Two parallel aluminium profiles, each 40 mm high, form a gantry's cross beam with an 8.5 mm gap between them and are held only at their ends, so we need a part that makes them move together at mid-span. It goes on their flush back faces, where the nearest slots for sliding M4 nuts run 14.25 mm above and below the gap's middle (2 mm lips, 6.6 mm deep), and it may have to pass 188 N up or down from one profile to the other. Nothing should stand out behind it to catch cables; 300 a year.

A flat plate across the gap is enough, since the back faces are already flush. It measures 45 x 44 mm and lies on nearly 18 mm of each profile.

Two screws in each slot, 25 mm apart, keep the plate from turning. Clamped with 2.5 kN each, the pair on one profile holds about 2 x 2,500 x 0.15 = 750 N by friction, four times the load.

The thickness of 8 mm comes from the screws. Counterbores 4 mm deep sink the M4 heads flush, and the 4 mm below lets an M4 x 10 screw fill its nut without reaching the slot's floor.

It is milled from 6061-T6 and black anodised. The corners have a 2 mm radius.

The model, in CadQuery:

```python
"""Tie plate, drawn lying on the face that meets the profiles; x runs along the beam, y upward from the gap's middle."""

import cadquery as cq

PLATE_T = 8
M4_CLEAR = 4.5
M4_SINK = 8
FLUSH_SINK = 4
SLOT_X = 10
PLATE_R = 2
CARRIAGE_W = 48
TOOL_PITCH = 25


def grid(across, along, x=0, y=0):
    return [(x + i * across / 2, y + j * along / 2) for i, j in ((-1, -1), (1, -1), (1, 1), (-1, 1))]


BEAM_PITCH = CARRIAGE_W + 0.5  # between the profiles' middles; each profile has a carriage 48 mm wide on its front, and the two don't touch
UPRIGHT_W = 45
TIE_H = 44
TIE_HOLES = grid(TOOL_PITCH, BEAM_PITCH - 2 * SLOT_X)


plate = (
    cq.Workplane("XY")
    .box(UPRIGHT_W, TIE_H, PLATE_T, centered=(True, True, False))
    .edges("|Z")
    .fillet(PLATE_R)
    .faces(">Z")
    .workplane(origin=(0, 0, PLATE_T))
    .pushPoints(TIE_HOLES)
    .cboreHole(M4_CLEAR, M4_SINK, FLUSH_SINK)
)

result = plate
```
